We need 6,000 gears a year, two to a hoist, which a 7-tooth pinion (module 1.5, 20 degrees, shift 0.6) drives at 6.4 to 1 from between them, at 40 mm centres. Each passes up to 84 N m to its own shaft through a nine-tooth spline, 17.4 mm across and 10 mm long, whose flanks are those of a module 1.75, 25 degree gear with a shift of 0.45. Beside the spline another gear ends 0.9 mm before its start and a bush flange stands 1 mm beyond its end, while a cover leaves a radius of 36.5 mm; both gears share the load, so they must mesh correctly on whichever spline tooth the fitter happens to choose.

Seven teeth at 6.4 to 1 call for 45, and 45 is five times nine. Moving the wheel by one spline tooth therefore moves it by exactly five gear teeth, and every position is in time.

This only works if teeth and spline are cut in the same relation on every wheel. A 5 mm hole, 24 mm from the centre and in line with a tooth, locates the blank for both the broach and the hob.

The wheel is 10 mm wide, as long as the spline. At 84 N m its teeth carry 84 / 0.03375 = 2,500 N. It is 70.9 mm over the tips, which leaves 1 mm to the cover.

All the backlash, 0.22 mm, is taken from this gear's teeth. The 7-tooth pinion has narrow tips and can't spare any.

I use 20MnCr5, turned, broached and hobbed, then case-hardened to 58 HRC for wear.

The model, in FreeCAD:

```python
"""Gear wheel. With five teeth to each tooth of its shaft's spline, it is in time on whichever one it is fitted. GEAR_PINION is that spline, before its teeth are topped to 17.4 mm. Broach and hob locate on the small hole."""

import FreeCAD as App
import Part
from FreeCAD import Vector
from math import acos, cos, degrees, pi, radians, sin, tan

GEAR_WHEEL = (1.5, 45, 0.125, 70.9, 20)
GEAR_PINION = (1.75, 9, 0.45, 20.25, 25)
BACKLASH = 0.22
WHEEL_W = 10
WHEEL_SEAT = 17.5
TIMING_AT = 24
TIMING_D = 5


def radial(radius, angle):
    return Vector(radius * cos(radians(angle)), radius * sin(radians(angle)), 0)


def teeth(module, count, shift, tip_d, angle, backlash=0, root_play=0):
    """Outline of an involute gear with a tooth on +X."""
    pressure = radians(angle)
    base, root = module * count / 2 * cos(pressure), module * (count / 2 - 1.25 + shift) + root_play
    half = (pi / 2 + 2 * shift * tan(pressure) - backlash / module) / count + tan(pressure) - pressure
    low = max(base, root)
    radii = [low + (tip_d / 2 - low) * (k / 4) ** 2 for k in range(5)]
    flank = [(r, degrees(half - tan(acos(base / r)) + acos(base / r))) for r in radii]
    foot, land, pitch = flank[0][1], flank[-1][1], 360 / count
    centre, axis = Vector(0, 0, 0), Vector(0, 0, 1)
    edges = []
    for k in range(count):
        turn = k * pitch
        edges.append(Part.makeCircle(tip_d / 2, centre, axis, turn - land, turn + land))
        edges.append(Part.makeCircle(root, centre, axis, turn + foot, turn + pitch - foot))
        for side in (-1, 1):
            curve = Part.BSplineCurve()
            curve.interpolate([radial(r, turn + side * a) for r, a in flank])
            edges.append(curve.toShape())
            if root < base:
                edges.append(Part.makeLine(radial(root, turn + side * foot), radial(base, turn + side * foot)))
    return Part.Face(Part.Wire(Part.sortEdges(edges)[0]))


def pinion_teeth(tip_d, **more):
    module, count, shift, _, angle = GEAR_PINION
    return teeth(module, count, shift, tip_d, angle, **more)


def wheel_bore():
    return pinion_teeth(WHEEL_SEAT, backlash=-0.1, root_play=0.55)


wheel = teeth(*GEAR_WHEEL, BACKLASH).extrude(Vector(0, 0, WHEEL_W))
wheel = wheel.cut(wheel_bore().extrude(Vector(0, 0, WHEEL_W)))
wheel = wheel.cut(Part.makeCylinder(TIMING_D / 2, WHEEL_W, Vector(TIMING_AT, 0, 0)))

result = wheel
Part.show(result)
```
